- Spreads the pull of eight bolts over the inside of a combat robot's thin aluminium front wall. The bolts hold the hinge and the stop of a spike arm outside.
- Datum: middle of the upper bolt row. The second row is 62 mm lower.
- Each row has M8 bolts 31 mm and M10 bolts 93 mm either side of the middle.
- The plate lies in a pocket 14 mm deep, with a 6 mm floor. The pocket reaches 142 mm to each side, 80 mm up and 76 mm down.
- The lock nuts are up to 11.4 mm high. A motor lies 13 mm behind the pocket's mouth. Its saddle comes within 1.25 mm of the mouth, 55 to 67 mm from the middle on the robot's left, and passes both rows.
- Worst load: about 4.2 kN of pull on a bolt in the upper row, from a side blow on the arm.
- Mass is tight.
- One a year.

The wall is only 6 mm thick where the bolts pass, so eight separate nuts would each work on their own patch of aluminium. One steel plate ties them together, so a pull at one side is shared with the bolts round it.

S355 sheet, 3 mm thick, is laser cut complete with its holes. Steel is three times as stiff as aluminium, so a thin plate helps the wall. It also leaves 11 mm of pocket depth, so the tallest nuts stand out by only 0.4 mm and the bolt ends by 2 mm, well clear of the motor. The saddle stands between the M8 and M10 bolts, over 16 mm from the nearest nut.

The plate measures 212 x 88 mm, which puts 13 mm of metal outside the bolt centres. At the bottom it comes within 1 mm of the pocket's edge.

The middle carries no bolts, so a 160 x 34 mm window is cut there. It saves 5,440 mm2 x 3 mm of steel, about 0.13 kg. A band stays round all eight holes. The plate is oiled against rust.

The part in CadQuery (millimetres):

```python
"""Backing plate, lying flat: x runs across the robot and y up; the names below call them y and z, as on the robot.

The origin is 7 mm below the middle of the upper bolt row.
"""

import cadquery as cq

POCKET_R = 9
HINGE_Z = 7
STOP_Z = -55
BRACKET_BOLT_Y, BRACKET_SCREW_Y = 93, 31
BACKING_T, BACKING_EDGE, BACKING_WINDOW = 3, 13, (160, 34)
CLEARANCE = {3: 3.4, 4: 4.5, 5: 5.5, 6: 6.6, 8: 9, 10: 11}

middle = (0, (HINGE_Z + STOP_Z) / 2, 0)

window = (
    cq.Workplane("XY", origin=middle)
    .rect(*BACKING_WINDOW)
    .extrude(BACKING_T)
    .edges("|Z")
    .fillet(POCKET_R)
)

backing = (
    cq.Workplane("XY", origin=middle)
    .rect(2 * (BRACKET_BOLT_Y + BACKING_EDGE), HINGE_Z - STOP_Z + 2 * BACKING_EDGE)
    .extrude(BACKING_T)
    .edges("|Z")
    .fillet(POCKET_R)
    .cut(window)
)

for y, m in ((BRACKET_BOLT_Y, 10), (BRACKET_SCREW_Y, 8)):
    backing = (
        backing.faces(">Z")
        .workplane(origin=middle)
        .rarray(2 * y, HINGE_Z - STOP_Z, 2, 2)
        .hole(CLEARANCE[m])
    )

result = backing
```
